Inside a prosthetic thumb's base, a dome is drawn down onto a hollow post by a spring, and can be lifted 1.3 mm to turn it. This piece, fixed in the post, holds the spring and ends the lift. Heights count from the floor of the post's bore, which is 8.0 mm wide and 5.9 mm deep. Two 1.5 mm pins cross the bore at height 1.6, each 4.1 mm from the axis. The dome's rod, 3.4 mm thick, comes down from above and ends at 1.1, with a screwed-on head 5.7 mm across below that. The spring is 5.0 mm across, 5.9 mm long when seated, and stands on the head. Above the post the dome leaves a well 7.8 mm wide up to height 8.1. At worst the thumb's whole 667 N pulls the rod upward. The base gets wet, and 400 are made a year.

The spring has to push the rod's head down from something fixed above it, so the sleeve is a cup with its mouth down. All its faces are round and coaxial, and it is turned from stainless 303, which cuts easily and stands the wet.

Its bore has three steps. The mouth, 5.8 mm, lets the head travel. At height 2.4 it narrows to 5.2 mm, which guides the spring and stops the head after 1.3 mm. The roof, 0.9 mm thick, has a 3.5 mm hole for the rod.

Outside, 7.92 mm fits the post. A groove 1.55 mm wide takes the two cross pins and keeps the sleeve from rising. The wall behind it is only 0.43 mm thick: 667 N on 8.3 mm² gives 80 MPa, but only if the pull is spread all round. It comes from two pins, 333 N each, which bear on the rim of the lip under the groove, 0.6 mm out from the wall. The lip is 0.83 mm thick, and each pin overlaps it over 4.2 mm: 333 × 0.6 / (4.2 × 0.825² / 6) gives about 420 MPa. The thinner wall bends with it, and its middle lies 0.85 mm from the rim: as a plain strip, 333 × 0.85 / (4.2 × 0.425² / 6) gives about 2200 MPa, of which the ring of the lip takes a share that isn't worked out here. Annealed 303 yields at about 240 MPa, so on its pins alone the sleeve wouldn't hold the worst pull. A harder steel isn't sure to either: 17-4 PH at H900 yields at about 1170 MPa. So the pull bypasses the wall: the sleeve is also bonded into the post above the groove, with retaining compound and its activator for stainless. There 667 N on 80 mm² gives 8.3 MPa in shear; such compounds hold about 25 MPa on steel, and on stainless perhaps half. A thin ring of it just above the groove spreads up the 0.04 mm gap as the sleeve goes in: 3.2 mm³ fills the gap, and the surplus must not reach the dome. The pins go in before it sets, and hold the sleeve at its height. The head then bears on the step with 156 MPa, which 303 holds. Because the bond on wet stainless is the least certain figure, a first bonded sleeve must be soaked and then pulled to 667 N in its post. Above height 5.6 the outside drops to 7.2 mm, to clear the dome's well.

The part in build123d (millimetres):

```python
"""Sleeve. A cup, mouth down. The spring under its roof presses the retainer's head, and so draws the dome onto the post; its step ends the lift. The floor of the post's bore lies at Z = 41."""

from types import SimpleNamespace
from build123d import *

TUBE_BORE = 8.0
TUBE_FLOOR = 41.0
KEY_Y = 4.1
KEY_Z = 42.6
KEY_GROOVE = 1.55
SLEEVE_D = 7.2
SLEEVE_SHOULDER = 46.6
SLEEVE_TOP = 48.9
ROD_D = 3.4
ROD_END = 42.1
DOME_LIFT = 1.3
RETAINER_D = 5.7
DOME_SPRING = SimpleNamespace(outer=5.0, wire=0.7, coils=3, fitted=5.9, free=7.0, seat=5.2)  # 10 N seated, 21 N lifted


def outline(*points):
    """Adds a polygon to the open sketch, whichever way its points run."""
    area = sum(a[0] * b[1] - a[1] * b[0] for a, b in zip(points, points[1:] + points[:1]))
    return Polygon(*(points if area > 0 else points[::-1]), align=None)


# Bonded into the post above the groove, with retaining compound: the wall behind the groove is too thin for the worst pull
SLEEVE_OUT, SLEEVE_WAIST, SLEEVE_BORES = TUBE_BORE - 0.08, 2 * KEY_Y - KEY_GROOVE, (RETAINER_D + 0.1, DOME_SPRING.seat, ROD_D + 0.1)
SLEEVE_STEP, SLEEVE_ROOF = ROD_END + DOME_LIFT, ROD_END + DOME_SPRING.fitted

out, waist, low, high = SLEEVE_OUT / 2, SLEEVE_WAIST / 2, KEY_Z - KEY_GROOVE / 2, KEY_Z + KEY_GROOVE / 2
wide, middle, narrow = [bore / 2 for bore in SLEEVE_BORES]
with BuildPart() as sleeve:
    with BuildSketch(Plane.XZ):
        outline((wide, TUBE_FLOOR), (out, TUBE_FLOOR), (out, low), (waist, low), (waist, high), (out, high), (out, SLEEVE_SHOULDER), (SLEEVE_D / 2, SLEEVE_SHOULDER),
                (SLEEVE_D / 2, SLEEVE_TOP), (narrow, SLEEVE_TOP), (narrow, SLEEVE_ROOF), (middle, SLEEVE_ROOF), (middle, SLEEVE_STEP), (wide, SLEEVE_STEP))
    revolve(axis=Axis.Z)

result = sleeve.part
```
